Design the head of a three-string dulcimer: it holds the tuning pegs and ends in a scroll, as buyers expect. It butts against the body at x = -9 mm (x from the nut, z from the table). There the body is 34 mm wide and 68 mm high, with the end of the fretboard sloping down to z = 66. Behind that face a block has a mortise 12.2 mm wide and 22.5 mm deep, between plates at z = 3 and 45. The strings, 7 mm apart, leave the nut at about z = 68 and pull 100, 60 and 80 N. Three pegs taper 1:30 and measure 7.6 mm across at 17 mm from the centreline; their grips are 16.5 mm wide and need finger room. The whole must fit a case 85 mm deep. 60 a year.

One cherry block gives scroll, pegbox and tenon without a joint in the string path. It is routed from both cheeks, then from above, so every shape but the peg seats is a side profile or a pocket, with inside corners of R3.5.

The tenon is 22 x 12 x 42 mm, 0.5 mm short of the mortise so that the shoulder seats first. If its glue took the pull alone, 240 N at 43 mm above its centre, it would see about 0.8 MPa.

The pegbox is 23 mm wide, which leaves 5.5 mm walls for the peg seats. Pegs step 18 mm back and 5 mm down, following the falling top edge. Their grips alternate sides, so two on the same side are 37 mm apart. A 30° ramp from z = 66 leads the strings down into the pegbox.

The scroll is a plain disc 60 mm across, and its lowest point is 6.5 mm off the table.

The part in CadQuery (millimetres):

```python
"""Head."""

from math import atan2, cos, hypot, radians, sin
import cadquery as cq

HEAD_X = -9
BOX_H = 48
PLATE_T = 3
INSIDE_H = BOX_H - 2 * PLATE_T
BOARD_H = 20
BOARD_Z = BOX_H + BOARD_H
HEAD_W, HEAD_EDGE_R = 34, 1.5
SCROLL_X, SCROLL_Z, SCROLL_R = -114, 36.5, 30
NAPE, CREST, THROAT = (-80, 52.5), (-45, 63), (-76, 13)  # x and z: behind the scroll, on the pegbox's top, under it
CORNER_R = 3.5  # inside corners of the head
PEGBOX_X, PEGBOX_W = (-79, -17), 23
PEGBOX_FLOOR = 33
RAMP_Z, RAMP_ANGLE = 66, 30  # the strings pass over it into the pegbox
TENON_L, TENON_T = 22, 12
PEG_FIRST, PEG_STEP = (-29.5, 51.5), (-18, -5)
PEG_AT = [(PEG_FIRST[0] + i * PEG_STEP[0], PEG_FIRST[1] + i * PEG_STEP[1]) for i in range(3)]
PEG_SIDE = (-1, 1, -1)
TAPER = 1 / 30
SEAT_D = 7.6


def head_shape():
    """The head from the side, in x and z."""
    crown, chin = (SCROLL_X, SCROLL_Z + SCROLL_R), (SCROLL_X, SCROLL_Z - SCROLL_R)
    # the arc from the nape runs level into the crown
    run, drop = NAPE[0] - crown[0], crown[1] - NAPE[1]
    nape_r = hypot(run, drop) ** 2 / (2 * drop)
    half = atan2(drop, run)
    nape_mid = (crown[0] + nape_r * sin(half), crown[1] - nape_r * (1 - cos(half)))
    outline = (
        cq.Workplane("XY")
        .moveTo(*crown)
        .threePointArc((SCROLL_X - SCROLL_R, SCROLL_Z), chin)
        .tangentArcPoint(THROAT, relative=False)
        .tangentArcPoint((HEAD_X, 0), relative=False)
        .lineTo(HEAD_X, BOARD_Z)
        .threePointArc(CREST, NAPE)
        .threePointArc(nape_mid, crown)
        .close()
        .val()
    )
    return (
        cq.Sketch()
        .face(outline)
        .vertices(cq.selectors.NearestToPointSelector((NAPE[0], NAPE[1], 0)))
        .fillet(CORNER_R)
    )


def seat_d(along):
    """A peg seat's diameter, from the middle of the pegbox toward the grip."""
    return SEAT_D + (along - HEAD_W / 2) * TAPER


RAMP = cq.Plane(
    origin=(HEAD_X, 0, RAMP_Z),
    xDir=(0, 1, 0),
    normal=(cos(radians(RAMP_ANGLE)), 0, sin(radians(RAMP_ANGLE))),
)

head = (
    cq.Workplane("XZ")
    .placeSketch(head_shape())
    .extrude(HEAD_W / 2, both=True)
    .faces("|Y")
    .edges()
    .fillet(HEAD_EDGE_R)
)

# the tenon, rooted in the head; the round notches let the plates reach the shoulder
tenon_top = PLATE_T + INSIDE_H
tenon = (
    cq.Workplane("XZ")
    .moveTo(HEAD_X - CORNER_R, BOX_H / 2)
    .lineTo(HEAD_X, PLATE_T / 2)
    .lineTo(HEAD_X, PLATE_T)
    .threePointArc((HEAD_X + CORNER_R, PLATE_T + CORNER_R), (HEAD_X + 2 * CORNER_R, PLATE_T))
    .lineTo(HEAD_X + TENON_L, PLATE_T)
    .lineTo(HEAD_X + TENON_L, tenon_top)
    .lineTo(HEAD_X + 2 * CORNER_R, tenon_top)
    .threePointArc((HEAD_X + CORNER_R, tenon_top - CORNER_R), (HEAD_X, tenon_top))
    .lineTo(HEAD_X, BOX_H)
    .close()
    .extrude(TENON_T / 2, both=True)
)
head = head.union(tenon)

pegbox = (
    cq.Workplane("XY", origin=(sum(PEGBOX_X) / 2, 0, PEGBOX_FLOOR))
    .rect(PEGBOX_X[1] - PEGBOX_X[0] - 2 * CORNER_R, PEGBOX_W - 2 * CORNER_R)
    .offset2D(CORNER_R)
    .extrude(BOARD_Z)
)
ramp = (
    cq.Workplane(RAMP)
    .moveTo(0, PEGBOX_W / 2)
    .rect(PEGBOX_W - 2 * CORNER_R, PEGBOX_W - 2 * CORNER_R)
    .offset2D(CORNER_R)
    .extrude(PEGBOX_W, both=True)
)
head = head.cut(pegbox).cut(ramp)

for (x, z), side in zip(PEG_AT, PEG_SIDE):
    seat = cq.Solid.makeCone(
        seat_d(-HEAD_W) / 2,
        seat_d(HEAD_W) / 2,
        2 * HEAD_W,
        pnt=cq.Vector(x, -side * HEAD_W, z),
        dir=cq.Vector(0, side, 0),
    )
    head = head.cut(cq.Workplane(obj=seat))

result = head
```
